People push this grip down fifty times a day to cut steel rail, with up to 300 N and sometimes with greasy hands.

- It fits on the end of a 22 mm steel tube, of which 111 mm is free.
- It must not slip or turn in use, but should go on without tools or glue.
- It must cover the tube's cut end.
- At the bottom of the stroke the tube's axis is 47 mm above the base where the grip starts, and 25 mm must stay free for fingers.
- Oil and grease from the tool will reach it.
- An elastic cord is hooked over it for carrying.
- Quantity: 1,500 a year.

Grease rules out natural rubber, so the grip is NBR, compression moulded round a mandrel. At this quantity a simple two-part mould is enough.

The bore is 21 mm for a 22 mm tube. The rubber is stretched by about 5% and holds by itself, yet can be pushed on by hand. The bore is 88 mm deep and closed by a 5 mm end, which covers the cut edge of the tube.

Outside, the grip is 93 mm long, about the width of a palm. It swells from 27 to 30 mm in diameter and narrows again toward the end, so the hand finds its place. At its mouth, where the axis is lowest, the radius of 13.8 mm leaves 33 mm for fingers.

Shallow ring grooves, three near the mouth and seven toward the end, give greasy fingers some hold. They are only 0.6 mm deep, so the grip still strips from the mould. The wall between them is 3 to 4.5 mm.

CAD program (OpenSCAD, mm):

```openscad
// Grip.

$fn = 96;

TUBE_FROM = 149;
TUBE_L = 135;
TUBE_D = 22;
GRIP_FROM = 196;
GRIP_L = 93;
GRIP_STRETCH = 1;
GRIP_END_R = 6;
GRIP_BORE = TUBE_D - GRIP_STRETCH;
GRIP_DEPTH = TUBE_FROM + TUBE_L - GRIP_FROM;
GRIP_PROFILE = [[0, 13.8], [15, 13.5], [60, 15], [GRIP_L, 13.5]];  // [along, radius]
RINGS = [each [6:3:12], each [67:3:85]];
RING_R = 0.6;

STEPS = 120;      // points along the side
ARC_STEPS = 24;   // segments of a rounding
eps = 0.01;

// The side is a cubic through the profile points, which lie at these
// parameters: the chord lengths, added up.
KNOTS = [
    for (i = 0, t = 0; i < 4;
         t = t + (i < 3 ? norm(GRIP_PROFILE[i + 1] - GRIP_PROFILE[i]) : 0), i = i + 1) t
];
SIDE_END = KNOTS[3];

function side(t, i = 0, j = 3) =
    i == j ? GRIP_PROFILE[i]
    : ((KNOTS[j] - t) * side(t, i, j - 1) + (t - KNOTS[i]) * side(t, i + 1, j))
      / (KNOTS[j] - KNOTS[i]);

function tangent(t) =
    let (d = side(t + 0.001) - side(t - 0.001)) d / norm(d);

// [length along the side, parameter]
TRAVEL = [
    for (i = 0, s = 0; i <= STEPS;
         s = s + norm(side((i + 1) * SIDE_END / STEPS) - side(i * SIDE_END / STEPS)), i = i + 1)
        [s, i * SIDE_END / STEPS]
];

// Where an arc of radius r, centred at x, touches the side from within.
// Returns the parameter on the side and the radius of the arc's centre.
function rounding(r, x, low = 0, high = SIDE_END, n = 50) =
    let (at = (low + high) / 2, p = side(at), d = tangent(at))
    n == 0 ? [at, p.y - r * d.x]
    : p.x + r * d.y < x ? rounding(r, x, at, high, n - 1)
    : rounding(r, x, low, at, n - 1);

function arc(centre, r, from, to) = [
    for (i = [0:ARC_STEPS])
        let (a = from + (to - from) * i / ARC_STEPS)
        centre + r * [cos(a), sin(a)]
];

// Angle of the side's outward normal
function normal_angle(t) = let (d = tangent(t)) 90 + atan2(d.y, d.x);

// Half section, with the radius along x and the grip's length along y
module grip_half() {
    rings = [for (x = RINGS) side(lookup(x / GRIP_L * TRAVEL[STEPS][0], TRAVEL))];

    start = rounding(RING_R, RING_R);
    end = rounding(GRIP_END_R, GRIP_L - GRIP_END_R);

    outline = concat(
        [[0, 0]],
        arc([RING_R, start[1]], RING_R, 180, normal_angle(start[0])),
        [for (i = [1:STEPS - 1]) side(start[0] + (end[0] - start[0]) * i / STEPS)],
        arc([GRIP_L - GRIP_END_R, end[1]], GRIP_END_R, normal_angle(end[0]), 0),
        [[GRIP_L, 0]]
    );

    difference() {
        polygon([for (p = outline) [p.y, p.x]]);
        for (p = rings)
            translate([p.y, p.x]) circle(RING_R, $fn = 48);
        // bore
        translate([-eps, -eps])
            square([GRIP_BORE / 2 + eps, GRIP_DEPTH + eps]);
    }
}

module grip() {
    rotate([0, 90, 0])
        rotate_extrude()
            grip_half();
}

grip();
```
